- Carries the encoder magnet of a motor shaft at 2,500 rpm, and clamps the shaft's rear ball bearing.
- Datum z = 0: the magnet's rear face, which a sensor reads. The magnet is a sintered ring 18 × 12 × 2, brittle, and hardly grows with heat; allow for 80 °C of warming.
- Shaft: thread M6 × 0.5 from z 4.5 to 6.8. The bearing's inner ring, 8 mm outside, has its face at z 7.5.
- Through the middle stands a 5 mm cup, z 0 to 3.8, that turns at another speed. It is already there when this part is fitted from the rear.
- Fixed plate round it: a 20 mm well with its floor at z 3.6, then a 9.6 bore.
- It must come off again for service with the magnet still on it.
- 1,000 a year.

Making the holder itself the nut meets the service demand: it unscrews with its magnet still bonded on. Aluminium 6061-T6 leaves the magnet's field alone. It is turned, with the clamping face cut in the same chucking as the thread, so that it meets the bearing squarely.

Aluminium grows, though, and the ring does not. Over 80 °C the spigot gains 11.9 × 23e-6 × 80 = 0.02 mm. At 11.9 in the 12 bore it has 0.1 of play, so it centres the ring and never bursts it. The adhesive goes only on the face of the 14.5 flange. That face grows too, by 14.5 × 23e-6 × 80 = 0.027 mm across, so the adhesive is a neutral-cure silicone, 0.05 thick, which gives with it; a rigid one would strain the ring.

The flange is 0.8 thick and stays 0.8 off the well's floor. An 8 mm shank reaches the bearing's inner ring, 0.8 clear of the plate's bore. The bore of 6.4 leaves 0.7 round the cup. A slot across the rear, 1.5 wide and 1 deep, takes a forked driver that straddles the cup.

The part in CadQuery (millimetres):

```python
"""Ring magnet holder. A nut that clamps the rear bearing on the shaft, set with thread lock; a forked driver takes its slot"""

import cadquery as cq

EDGE = 0.2                                   # broken edges and seams
END_BEARING = (6, 12, 4, 8, 10.4)            # MR126-ZZ
REAR_BEARING_AT = 26
MAGNET_AT, MAGNET_H = 18.5, 2                # the encoder magnet's rear face, 1 from its sensor, and its thickness
RING_MAGNET_BORE = 12
RING_MAGNET_PLAY = 0.1                       # room for the warm holder to grow inside the brittle ring; it stays free of adhesive
HOLDER_FLANGE_D = 14.5
HOLDER_FLANGE_T = 0.8
HOLDER_BORE, HOLDER_THREAD_L, HOLDER_SLOT_W, HOLDER_SLOT_DEPTH = 6.4, 3.4, 1.5, 1

HOLDER_L = REAR_BEARING_AT - MAGNET_AT
HOLDER_THREAD_Z = HOLDER_L - HOLDER_THREAD_L
HOLDER_SPIGOT_D = RING_MAGNET_BORE - RING_MAGNET_PLAY

holder = (
    cq.Workplane("XY")
    .circle(HOLDER_SPIGOT_D / 2).extrude(MAGNET_H)
    .faces("<Z").edges().chamfer(EDGE)
    .faces(">Z").workplane().circle(HOLDER_FLANGE_D / 2).extrude(HOLDER_FLANGE_T)
    .faces(">Z").edges().chamfer(EDGE)
    .faces(">Z").workplane().circle(END_BEARING[3] / 2).extrude(HOLDER_L - MAGNET_H - HOLDER_FLANGE_T)
    .faces(">Z").edges().chamfer(EDGE)
    .faces(">Z").workplane().hole(END_BEARING[0])
    .faces("<Z").workplane().hole(HOLDER_BORE, HOLDER_THREAD_Z)
    .faces("<Z").workplane().rect(HOLDER_FLANGE_D, HOLDER_SLOT_W).cutBlind(-HOLDER_SLOT_DEPTH)
)

result = holder
```
